- Front wall of the path in which a staple gun's blade drives staples. It is also the front of the foot, so the staple can go close to an edge.
- Datum: centre line of the blade, and the sole (z 0).
- Blade: 11.3 mm wide, 0.61 mm thick, slides on the rear face. Staples are 11.4 mm wide and are pressed against that face with about 6 N, then driven down it.
- Side plates: inner faces 13.52 mm apart, 0.91 mm thick. Each has two slots, 5.1 mm high and 1.29 mm front to back, centred at z 19.5 and 37.
- Staple channel: between the side plates, behind the blade; 11.7 mm wide inside, of 0.91 mm sheet. Its roof turns up to z 19 as the back wall of the blade's track, 0.72 mm behind the guide's rear face.
- The housing leaves a gap 12 mm wide below z 10.
- Spring tongues come through the blade and sweep down to z 43 after a shot.
- Life: 100,000 shots, in dust.
- Quantity: 100,000 a year.

Steel staples scrape down this face at every shot, so the guide is C45 steel, hardened to 45 HRC, tumbled and blackened. It is a flat blank from a compound die; nothing in the job needs a bend.

At 1.21 mm thick it fills the plates' slots with 0.08 mm to spare. Two tabs on each side, 5 mm high, hold it at z 19.5 and 37, so it needs no screws. The feeding strip pushes the foot forward, below the tabs, so the lower tabs bear on their slots' front edges, which fixes the track. The upper tabs tip back by up to 0.08 mm, and the foot leans up to 0.06 mm forward at the sole.

The foot is 11.3 mm wide, as wide as the blade, and passes the housing's gap with 0.35 mm on each side. From z 11 to 13 it widens to fill the space between the plates. It starts flush with the sole, so the staple is guided until it enters the work, and ends at z 42, about 1 mm below the spring tongues' lowest sweep.

The model, in FreeCAD:

```python
"""Driver guide, drawn flat: Y is the height above the sole (the brief's z), and Z runs from the front face to the rear."""

import FreeCAD as App
import Part
from FreeCAD import Vector

GUIDE_T = 1.21
CHANNEL_IN = 11.7
CHANNEL_T = 0.91
PLATE_IN = CHANNEL_IN / 2 + CHANNEL_T
GUIDE_TOP, GUIDE_FOOT, GUIDE_TABS, TAB_L, TAB_Y = 42, 11, (19.5, 37), 5, 7.9


def symmetric(side):
    """A whole outline from the corners of its +x half."""
    return side + [(-x, y) for x, y in side[::-1]]


def guide_outline():
    x = CHANNEL_IN / 2 - 0.2
    tabs = [
        c
        for z in GUIDE_TABS
        for c in (
            (PLATE_IN, z - TAB_L / 2),
            (TAB_Y, z - TAB_L / 2),
            (TAB_Y, z + TAB_L / 2),
            (PLATE_IN, z + TAB_L / 2),
        )
    ]
    return symmetric([(x, 0), (x, GUIDE_FOOT), (PLATE_IN, GUIDE_FOOT + 2), *tabs, (PLATE_IN, GUIDE_TOP)])


def upright_edges(shape, wanted):
    """The edges along Z whose centre is wanted."""
    return [
        e
        for e in shape.Edges
        if abs(e.tangentAt(e.FirstParameter).z) > 0.999 and wanted(e.CenterOfMass)
    ]


points = [Vector(x, y, 0) for x, y in guide_outline()]
guide = Part.Face(Part.makePolygon(points + points[:1])).extrude(Vector(0, 0, GUIDE_T))

# foot, tabs and top corners
guide = guide.makeFillet(0.6, upright_edges(guide, lambda c: c.y < GUIDE_FOOT + 3))
guide = guide.makeFillet(0.5, upright_edges(guide, lambda c: abs(c.x) > TAB_Y - 0.01))
guide = guide.makeFillet(1, upright_edges(guide, lambda c: c.y > GUIDE_TOP - 0.01))

result = guide
Part.show(result)
```
